- Ten cables rise through a fixed tube into the turning part of a robot. This piece roofs the tube's rim and holds the cables' rubber block.
- Heights are from the top of the turret's bore, which is the floor of an open well where water can stand.
- Turret: bore 60 H7 from −5 to 0, and below it a recess 64 across from −6.5 to −5.
- Lip seal: 68 across, pushed in from below up to −6.5.
- Fixed tube: outside 54, bore 48, rim at −7.5. The turret turns ±168 degrees round it, so nothing but the seal's lip may touch it.
- Rubber block: 55 across when free, 8 thick. It must sit above the tube and turn with the turret.
- No water may reach the tube or the seal.
- Needed: 1,000 a year.

Water in the well must not find the tube, so the piece closes the bore and stands 4.5 mm above the floor. It is turned from C45 and zinc plated, since it can stand in water.

Its outside is 60.05 mm, a light press in the 60 H7 bore, and goes in with sealant. It enters from below. A 63.8 mm flange, 1.4 thick, stops in the recess, and the lip seal pressed in afterwards traps it there.

Inside, a 54 mm bore squeezes the 55 mm rubber block. A ledge narrows to 48 mm beneath it, so that the block can't be pushed down onto the tube. The ledge matches the tube's bore and so covers its rim. The underside stays 1.1 mm above that rim, so the two turn without touching. The ledge's lower edge, beside the cables, is chamfered.

CAD program (FreeCAD, mm):

```python
"""J1 tube cap. z = 0 is the robot's floor; the top of the turret's bore lies at z = 192.5."""

import FreeCAD as App
import Part
from FreeCAD import Vector

STOCK = 2.5  # on the machined faces of castings
LEAD = 0.5  # lead-in chamfer of seats and spigots


def turned(steps):
    """A closed outline of (diameter, level), revolved."""
    corners = [Vector(d / 2, 0, level) for d, level in steps]
    outline = Part.makePolygon(corners + corners[:1])
    return Part.Face(outline).revolve(Vector(0, 0, 0), Vector(0, 0, 1), 360)


class Seat:
    """A machined round recess whose mouth looks down."""

    def __init__(self, level, d, depth):
        self.level = level
        self.d = d
        self.floor = level + depth


J1_MOTOR_Z = 190
GEAR_ROOM_Z = 168
J1_BEARING_SEAT = Seat(GEAR_ROOM_Z, 85, 10)  # H7: the outer ring of a ball bearing slides in here, below the seal
J1_RELIEF = Seat(J1_BEARING_SEAT.floor, 79, 1)  # the shoulder touches the outer ring only
J1_SEAL_SEAT = Seat(J1_RELIEF.floor, 68, 7)
J1_CAP_SEAT = Seat(J1_SEAL_SEAT.floor, 64, 1.5)  # for the flange of the tube's cap
J1_TUBE_WAY = Seat(J1_CAP_SEAT.floor, 60, J1_MOTOR_Z + STOCK - J1_CAP_SEAT.floor)
WELL_FLOOR = J1_MOTOR_Z + STOCK
TUBE_BORE = 48
CAP_D, CAP_BORE, CAP_LEDGE, CAP_BLOCK_Z = J1_TUBE_WAY.d + 0.05, 54, TUBE_BORE, (189, 197)
CAP_FOOT, CAP_TOP = J1_CAP_SEAT.level + 0.1, CAP_BLOCK_Z[1]
CAP_STEPS = [
    (CAP_LEDGE + 2, CAP_FOOT),
    (J1_CAP_SEAT.d - 0.2, CAP_FOOT),
    (J1_CAP_SEAT.d - 0.2, J1_CAP_SEAT.floor),
    (CAP_D, J1_CAP_SEAT.floor),
    (CAP_D, WELL_FLOOR + LEAD),
    (J1_TUBE_WAY.d - 1, WELL_FLOOR + 2),
    (J1_TUBE_WAY.d - 1, CAP_TOP),
    (CAP_BORE + 2, CAP_TOP),
    (CAP_BORE, CAP_TOP - 1),
    (CAP_BORE, CAP_BLOCK_Z[0]),
    (CAP_LEDGE, CAP_BLOCK_Z[0]),
    (CAP_LEDGE, CAP_FOOT + 1),
]

cap = turned(CAP_STEPS)

result = cap
Part.show(result)
```
